Infrared sensors look out through a rounded slot of about 52 x 13 mm in each flank of a robot vacuum's bumper. This part closes the slot from inside, lets infrared through, hides the electronics and carries their board. Radii are from the bumper's upright axis: its inner wall, which is ABS, lies at about 158.7 mm, and the board's front face belongs at 150 mm. The board is 1.6 mm thick, with a 2.5 mm screw hole 17.5 mm to one side of the slot's centre and a 1.7 mm locating hole 17.5 mm to the other. It comes with a 2.2 x 6.5 mm thread-forming screw. A black hood with tunnels for the sensors stands between the board and this part; its two ears, 1.2 mm thick, lie on the board's front face and have 4.5 mm holes in line with the board's, to fit round this part's bosses. Fingers may push with 20 N, and the bumper knocks into furniture all day. Quantity: 200,000 a year.

The window has to be tough and dark yet open to infrared, so I mould it in polycarbonate with a dye that passes it.

The pane is 1.4 mm thick and follows the curve of the bumper's inner wall. At roughly 58 x 19 mm it overlaps the slot all round, which gives an edge to bond. A push from outside pulls on that bond and spreads along it.

Two bosses, 4.2 mm across at their tips to pass the hood's 4.5 mm holes, reach back to the 150 mm radius and set the board's distance. One has a 1.7 mm pilot 5.6 mm deep; the screw enters it by 4.9 mm, so it never bottoms or marks the pane. The other ends in a 1.6 mm peg that stops the board from turning. One screw is then enough. The tool parts along the curved face, and the gate goes on the edge that the bumper hides.

The model, in build123d:

```python
"""Side window."""

from functools import cache
from math import acos, atan2, cos, degrees, hypot, radians, sin
from build123d import *

ADD, CUT, KEEP = Mode.ADD, Mode.SUBTRACT, Mode.INTERSECT


def polar(r, angle, centre=(0, 0)):
    return (centre[0] + r * cos(radians(angle)), centre[1] + r * sin(radians(angle)))


WALL = 2
RIB = 1.4
DRAFT, FINE = 1, 0.6  # degrees: walls; ribs, bosses and deep skirts
SMALL_BOSS = 4.8
SMALL_PILOT = 1.7
PCB = 1.6
FLAT_R = 140
BUMPER_R = 161
BUMPER_Z, BUMPER_SHOULDER, BUMPER_TOP, BUMPER_CREST = 17.5, 71.5, 78, (151, 154)
SLOT_Z = 47
SLOT_L = 52
SLOT_H = 13
WINDOW_LAP = 2.5
SIDE_EYE_R = 150
SIDE_HOLE_X = 17.5


def outline(points, r=0):
    with BuildSketch() as s:
        Polygon(*points, align=None)
        if r:
            fillet(s.vertices(), r)
    return s.sketch


def discs(d, *spots):
    with BuildSketch() as s:
        with Locations(*(spots or [(0, 0)])):
            Circle(d / 2)
    return s.sketch


def link(a, ra, b, rb):
    """Two circles and the tangents between them."""
    way = degrees(atan2(b[1] - a[1], b[0] - a[0]))
    spread = degrees(acos((ra - rb) / hypot(b[0] - a[0], b[1] - a[1])))
    with BuildSketch() as s:
        with BuildLine():
            ThreePointArc(polar(ra, way + spread, a), polar(ra, way + 180, a), polar(ra, way - spread, a))
            Line(polar(ra, way - spread, a), polar(rb, way - spread, b))
            ThreePointArc(polar(rb, way - spread, b), polar(rb, way, b), polar(rb, way + spread, b))
            Line(polar(rb, way + spread, b), polar(ra, way + spread, a))
        make_face()
    return s.sketch


def slot(length, width, at=(0, 0), angle=0):
    reach = (length - width) / 2
    return link(polar(-reach, angle, at), width / 2, polar(reach, angle, at), width / 2)


def prism(shape, z0, z1, taper=0, mode=ADD, on=Plane.XY):
    """Extrudes a sketch from z0 to z1, drafted so that it narrows toward z1."""
    way = (0, 0, 1 if z1 > z0 else -1)
    with BuildPart() as p:
        extrude(Pos(0, 0, z0) * shape, abs(z1 - z0), dir=way)
    solids = p.solids()
    if taper:
        solids = [s.draft([f for f in s.faces() if f.bounding_box().size.Z > 0.01], Plane((0, 0, z0), z_dir=way), taper) for s in solids]
    return add([on * s for s in solids], mode=mode)


def posts(spots, d, z0, z1, mode=ADD, taper=FINE, on=Plane.XY):
    """Bosses or cored holes, d across at z1 and wider toward z0."""
    return prism(discs(d, *spots), z1, z0, -taper, mode, on)


def turned(profile, mode=ADD, at=(0, 0)):
    """Revolves a profile of (radius, height) points about an upright axis."""
    with BuildPart() as p:
        revolve(Plane.XZ * outline(profile), Axis.Z)
    return add(Pos(*at) * Rot(0, 0, 90) * p.part, mode=mode)


def radial(angle, z=0, centre=(0, 0)):
    """An upright plane whose normal points outward at that angle."""
    return Plane((*centre, z), x_dir=(*polar(1, angle + 90), 0), z_dir=(*polar(1, angle), 0))


@cache
def bumper_body(inset=0):
    crest = BUMPER_TOP - inset
    with BuildPart() as p:
        turned([(0, BUMPER_Z - inset), (BUMPER_R - inset, BUMPER_Z - inset), (BUMPER_R - 0.55 - inset, BUMPER_SHOULDER - 0.4 * inset),
                (BUMPER_CREST[1] - 0.4 * inset, crest - 0.15 * inset), (BUMPER_CREST[0], crest + 0.1 * inset), (0, crest + 0.1 * inset)])
    return p.part


def bumper_plane(angle):
    return radial(angle, SLOT_Z)


def window_skin(inset):
    """The bumper's inside, as a window on the +z side of it meets it."""
    return bumper_plane(0).location.inverse() * bumper_body(WALL + inset)


def window(length, eye_r, screws, pegs=()):
    """A dark pane behind a slot, along z from the bumper's axis, with seats for its sensor board."""
    with BuildPart() as p:
        prism(slot(length + 2 * WINDOW_LAP, SLOT_H + 2 * WINDOW_LAP), FLAT_R, BUMPER_R, -DRAFT)
        add(window_skin(0), mode=KEEP)
        add(window_skin(RIB), mode=CUT)
        with BuildPart():
            posts(list(screws) + list(pegs), SMALL_BOSS - 0.6, BUMPER_R, eye_r)
            add(window_skin(RIB / 2), mode=KEEP)
        posts(screws, SMALL_PILOT, eye_r, eye_r + 5.6, CUT)
        if pegs:
            prism(discs(1.6, *pegs), eye_r, eye_r - PCB)
    return p.part


@cache
def make_side_window():
    return window(SLOT_L, SIDE_EYE_R, [(SIDE_HOLE_X, 0)], [(-SIDE_HOLE_X, 0)])


result = make_side_window()
```
